- Joins the magnet ring of an outer-rotor motor to its bearings and to a pinion. Datum: front face of the front bearing, forward positive.
- Bearings: 8 mm bore, inner ring 9.1 mm across; the rear one ends at −14.6 mm, followed by a 0.6 mm wave washer and a 0.8 mm circlip.
- Angle sensor at −18.3 mm, facing a 6 × 2.5 mm magnet whose face belongs at −17.1 mm.
- Yoke: steel tube, 38 mm bore, 41.6 mm outside, front end at +5.7 mm.
- Fourteen magnets in it, 6.9 mm wide, from 17.8 mm radius outward, front ends at +1.2 mm; they need even spacing.
- Inside them the stator's core, 35 mm across, reaches +1.2 mm; its windings reach +3.2 mm.
- Fixed plate at +7.3 mm with an 8.4 mm hole. The pinion beyond has a knurled 4.02 mm shank, 9 mm long, and its shoulder is at +12.5 mm.
- 0.3 N m peak, 4,000 rpm.
- 1,500 a year.

Pinion, magnets and bearings must run true together, so spindle, web and crown are one piece of 6061, turned from bar.

The spindle is 7.99 mm and slides in the bearings. A 9.4 mm shoulder meets the front inner ring, and a groove at the rear takes the circlip. The spindle's end is bored 6.06 mm, 2.2 mm deep, so the sensor's magnet stands 0.3 mm out.

The web is 2.5 mm thick and fits between windings and plate with 0.8 mm free on each side. Six 8 mm windows lighten it. At its edge a 37.96 mm crown centres the yoke for bonding, and a thin rim, 40.6 mm across, stops it. Fourteen milled notches, 7 mm wide, in the crown's end space the magnets without a jig.

In front an 8 mm nose passes the plate with 0.2 mm round it. Its 4 mm bore grips the whole shank: 0.3 N m is 150 N there, about 1.3 MPa. It goes 1.6 mm deeper than the shank.

The part in CadQuery (millimetres):

```python
"""Rotor hub. Its origin is on the web's front face, 6.5 mm in front of the brief's datum; +z is forward. Names in Z_ count from the actuator's rear face."""

import math
import cadquery as cq

COVER_RIM = 1.5
SLEEVE_L = 40.5
EDGE, LEAD = 0.2, 0.3  # broken edge, lead-in chamfer
SLIP = 0.04
BOND = 0.06
SEAT_SLIP = 0.01
PLATE_SPIGOT_L = 5.2
PIN_ROOM = 0.8
ROTOR_BEARING = (8, 12, 3.5)
SPINDLE_D = ROTOR_BEARING[0] - SEAT_SLIP
STATOR_D = 35
COIL_END = 2
AIR_GAP = 0.3
POLES = 14
MAGNET_T = 1.2
YOKE_BORE = STATOR_D + 2 * (AIR_GAP + MAGNET_T)
ROTOR_CLEAR, HUB_D, HUB_WEB, HUB_RIM, HUB_NOSE_D, HUB_NOSE_L, HUB_SHOULDER_D = 0.8, 40.6, 2.5, 0.8, 8, 6, 9.4
CROWN_BORE, NOTCH_W, NOTCH_DEPTH = 35.8, 7, 1.2  # the hub's crown has a notch for each magnet
HUB_WINDOWS, HUB_WINDOW_D, HUB_WINDOW_PCD = 6, 8, 24
SHANK_D, SHANK_L = 4, 9
CIRCLIP_GROOVE_D = 7.6
CIRCLIP_GROOVE_W = 0.9
CIRCLIP_EDGE = 0.8
ENCODER_MAGNET, ENCODER_MAGNET_PROUD, ENCODER_UP = (6, 2.5), 0.3, 2.8  # its face stands 1.2 over the angle sensor
BOARD_T = 1.6
Z_SLEEVE = COVER_RIM
Z_PLATE = Z_SLEEVE + SLEEVE_L
Z_HUB = Z_PLATE - PLATE_SPIGOT_L - ROTOR_CLEAR
Z_STACK_TOP = Z_HUB - HUB_WEB - ROTOR_CLEAR - COIL_END
Z_CROWN = Z_STACK_TOP - NOTCH_DEPTH
Z_BOARD = 8
Z_BOARD_TOP = Z_BOARD + BOARD_T
Z_ENCODER_MAGNET = Z_BOARD_TOP + ENCODER_UP
Z_SPINDLE_END = Z_ENCODER_MAGNET + ENCODER_MAGNET_PROUD
Z_CIRCLIP = Z_SPINDLE_END + CIRCLIP_EDGE

CROWN_END, SPINDLE_END, HUB_GROOVE = Z_CROWN - Z_HUB, Z_SPINDLE_END - Z_HUB, Z_CIRCLIP - Z_HUB
HUB_POCKET, HUB_FLOOR = Z_ENCODER_MAGNET + ENCODER_MAGNET[1] - Z_HUB, HUB_NOSE_L - SHANK_L - 2 * PIN_ROOM
HUB_RECESS = [(HUB_SHOULDER_D, CROWN_END), (HUB_SHOULDER_D, -HUB_WEB), (CROWN_BORE, -HUB_WEB), (CROWN_BORE, CROWN_END)]
HUB_OUTLINE = [(0, HUB_POCKET), (ENCODER_MAGNET[0] + BOND, HUB_POCKET), (ENCODER_MAGNET[0] + BOND, SPINDLE_END, EDGE), (SPINDLE_D, SPINDLE_END, LEAD), (SPINDLE_D, CROWN_END),
               *HUB_RECESS, (YOKE_BORE - SLIP, CROWN_END, LEAD), (YOKE_BORE - SLIP, -HUB_RIM), (HUB_D, -HUB_RIM), (HUB_D, 0), (HUB_NOSE_D, 0), (HUB_NOSE_D, HUB_NOSE_L, LEAD),
               (SHANK_D, HUB_NOSE_L, LEAD), (SHANK_D, HUB_FLOOR), (0, HUB_FLOOR)]


def chamfered(outline):
    """The outline as (radius, height) points, with its chamfers cut."""
    corners, points = [(c[0] / 2, c[1]) for c in outline], []
    for k, (x, y) in enumerate(corners):
        if len(outline[k]) > 2:
            for step in (-1, 1):
                nx, ny = corners[(k + step) % len(corners)]
                t = outline[k][2] / math.hypot(nx - x, ny - y)
                points.append((x + (nx - x) * t, y + (ny - y) * t))
        else:
            points.append((x, y))
    return points


hub = cq.Workplane("XZ").polyline(chamfered(HUB_OUTLINE)).close().revolve(360, (0, 0), (0, 1))

notches = (
    cq.Workplane("XY", origin=(0, 0, CROWN_END))
    .polarArray(CROWN_BORE / 2, 0, 360, POLES)
    .rect(4 * MAGNET_T, NOTCH_W)
    .extrude(NOTCH_DEPTH)
)
groove = (
    cq.Workplane("XY", origin=(0, 0, HUB_GROOVE))
    .circle(SPINDLE_D)
    .circle(CIRCLIP_GROOVE_D / 2)
    .extrude(CIRCLIP_GROOVE_W)
)
windows = (
    cq.Workplane("XY")
    .polarArray(HUB_WINDOW_PCD / 2, 30, 360, HUB_WINDOWS)
    .circle(HUB_WINDOW_D / 2)
    .extrude(-HUB_WEB)
)

result = hub.cut(notches).cut(groove).cut(windows)
```
